In the base joint of a robot, a motor pinion of module 2 with 20 teeth, 16 mm wide, drives a hollow reducer 92 mm away through this gear. Measured up from the reducer's input flange, which is 96 mm across and has six M5 threads 10 mm deep on an 82 mm circle, a 66 mm spigot rises 6 mm, the pinion's teeth span -1 to 15 mm and the grease chamber, 154 mm across, ends at 20 mm; a 50 mm cable tube passes through the middle. The reducer turns 32.54 times as fast as the joint, whose peak is 980 N m at up to 200 deg/s, and 400 gears are needed a year.

A centre distance of 92 mm with a 20-tooth pinion leaves 72 teeth: 2 × (20 + 72)/2 = 92. The tips are then 148 mm across, 3 mm clear of the chamber.

The gear sees 980/32.54 = 30 N m, or 30/0.072 = 420 N at the teeth. On a 14 mm face that is a light load. Wear at nearly 1,100 rpm decides the material: 16MnCr5, turned, hobbed and case-hardened. The 14 mm face lies inside the pinion's 16, so small errors in height cost no contact.

The 66 mm bore is ground, because it centres the teeth on the reducer. Six M5 screws sit in 6 mm counterbores, so no head stands up into the chamber, and 8 mm of metal stays under each. The teeth are thinned by 0.1 mm for runout and growth.

The part in build123d (millimetres):

```python
"""Centre gear. z is measured from the underside of the robot's base; the reducer's input flange is at z = 292."""

import math
from types import SimpleNamespace as Sizes
from build123d import *

def polar(radius, angle, centre=(0, 0)):
    return (centre[0] + radius * math.cos(math.radians(angle)), centre[1] + radius * math.sin(math.radians(angle)))


def circle_of(count, pcd, start=0, centre=(0, 0)):
    return [polar(pcd / 2, start + 360 * k / count, centre) for k in range(count)]


LEAD = 0.5  # lead-in chamfer
BACKLASH = {1: 0.04, 1.25: 0.06, 1.5: 0.07, 2: 0.1}
CLEAR = {2.5: 2.9, 3: 3.4, 4: 4.5, 5: 5.5, 6: 6.6, 8: 9, 10: 11, 16: 18}
SINK = {3: 6.5, 4: 8, 5: 9.5, 6: 11, 8: 15, 10: 18, 12: 20}
J1_GEARS = Sizes(module=2, pinion=20, wheel=72, z=(292, 306), pinion_teeth=(46, 62), bolts=circle_of(6, 82), pilot=66, bore=54)


def flat(edges):
    return Face(Wire(edges))


def polygon(corners, radius=0):
    """Corners (u, v) or (u, v, radius), rounded."""
    edges, ends = [], []
    for before, here, after in zip(corners[-1:] + corners[:-1], corners, corners[1:] + corners[:1]):
        r, point = here[2] if len(here) > 2 else radius, Vector(*here[:2])
        back, on = ((Vector(*p[:2]) - point).normalized() for p in (before, after))
        half = math.radians(back.get_angle(on)) / 2
        ends.append((point + back * r / math.tan(half), point + on * r / math.tan(half)))
        if r:
            edges.append(Edge.make_three_point_arc(ends[-1][0], point + (back + on).normalized() * (r / math.sin(half) - r), ends[-1][1]))
    lines = [Edge.make_line(a[1], b[0]) for a, b in zip(ends, ends[1:] + ends[:1]) if (a[1] - b[0]).length > 1e-6]
    return flat(edges + lines)


def gear_outline(module, teeth):
    """Involute teeth, 20 degrees, with a gap on +x."""
    pitch, pressure = module * teeth / 2, math.radians(20)
    base, root, tip = pitch * math.cos(pressure), pitch - 1.25 * module, pitch + module
    involute = lambda r: math.tan(a := math.acos(min(base / r, 1))) - a
    half_gap = lambda r: math.degrees((math.pi * module / 2 + BACKLASH[module]) / (2 * pitch) + involute(r) - involute(pitch))
    start = max(base, root + 0.4 * module)
    flank = [(r, half_gap(r)) for r in (start, (start + tip) / 2, tip)]
    floor = half_gap(start) - math.degrees(0.25 * module / root)
    edges = []
    for k in range(teeth):
        gap, following = 360 * k / teeth, 360 * (k + 1) / teeth
        rise, fall = [polar(r, gap + a) for r, a in flank], [polar(r, following - a) for r, a in flank[::-1]]
        edges += [Edge.make_line(polar(root, gap - floor), polar(root, gap + floor)), Edge.make_line(polar(root, gap + floor), rise[0]), Edge.make_three_point_arc(*rise),
                  Edge.make_three_point_arc(rise[2], polar(tip, (gap + following) / 2), fall[0]), Edge.make_three_point_arc(*fall), Edge.make_line(fall[2], polar(root, following - floor))]
    return flat(edges)


WAYS = {"+x": (1, 0, 0), "-x": (-1, 0, 0), "+y": (0, 1, 0), "-y": (0, -1, 0), "+z": (0, 0, 1), "-z": (0, 0, -1)}
CUT = Mode.SUBTRACT


def across(axis, level):
    """The sketch plane across an axis: its (u, v) are (y, z), (x, z) or (x, y)."""
    return {"x": Plane.YZ.offset(level), "y": Plane.XZ.offset(-level), "z": Plane.XY.offset(level)}[axis]


def on(way, level, spots=((0, 0),)):
    """Places on a face that looks this way; their z points out of the metal."""
    plane = across(way[1], level)
    return [Location(Plane(plane.from_local_coords(spot), plane.x_dir, WAYS[way])) for spot in spots]


def prism(sketch, axis, start, end, draft=0, edge=0):
    """A sketch drawn from one level to another, narrowing by the draft, its far edge rounded."""
    face, way = across(axis, start) * sketch, Vector(WAYS["+" + axis]) * (end - start)
    face = face if face.normal_at().dot(way) > 0 else -face
    solid = Solid.extrude_taper(face, way, draft) if draft else Solid.extrude(face, way)
    return solid.fillet(edge, solid.faces().sort_by(Axis((0, 0, 0), way))[-1].edges()) if edge else solid


def pad(*sizes, **more):
    add(prism(*sizes, **more))


def spun(outline):
    """An outline of (radius, z), turned about z."""
    return Solid.revolve(Plane.XZ * polygon([p for p, q in zip(outline, outline[1:] + outline[:1]) if math.dist(p, q) > 1e-6]), 360, Axis.Z)


def bore(places, *steps, lead=0, clear=0):
    """Holes from steps (diameter, depth at its end); lead chamfers each mouth, clear cuts so far above the face."""
    outline = [(0, clear), (steps[0][0] / 2 + lead, clear)]
    for k, ((d, end), begin) in enumerate(zip(steps, [0] + [z for _, z in steps])):
        mouth = lead if k == 0 or (k < len(steps) - 1 and steps[k - 1][0] - d > 4 * lead and end - begin > 4 * lead) else 0
        outline += [(d / 2 + mouth, -begin), (d / 2, -begin - mouth), (d / 2, -end)]
    cutter = spun(outline + [(0, -steps[-1][1])])
    add([cutter.moved(place) for place in places], mode=CUT)


def sink(places, m, seat, through, clear=0):
    """Counterbored holes for socket screws."""
    bore(places, (SINK[m], seat), (CLEAR[m], through), clear=clear)


def teeth_on(module, teeth, start, end):
    pad(gear_outline(module, teeth), "z", start, end)


low, high = J1_GEARS.z
with BuildPart() as gear:
    teeth_on(J1_GEARS.module, J1_GEARS.wheel, low, high)
    bore(on("-z", low), (J1_GEARS.pilot, high - low), lead=LEAD)
    sink(on("+z", high, J1_GEARS.bolts), 5, 6, high - low)

result = gear.part
```
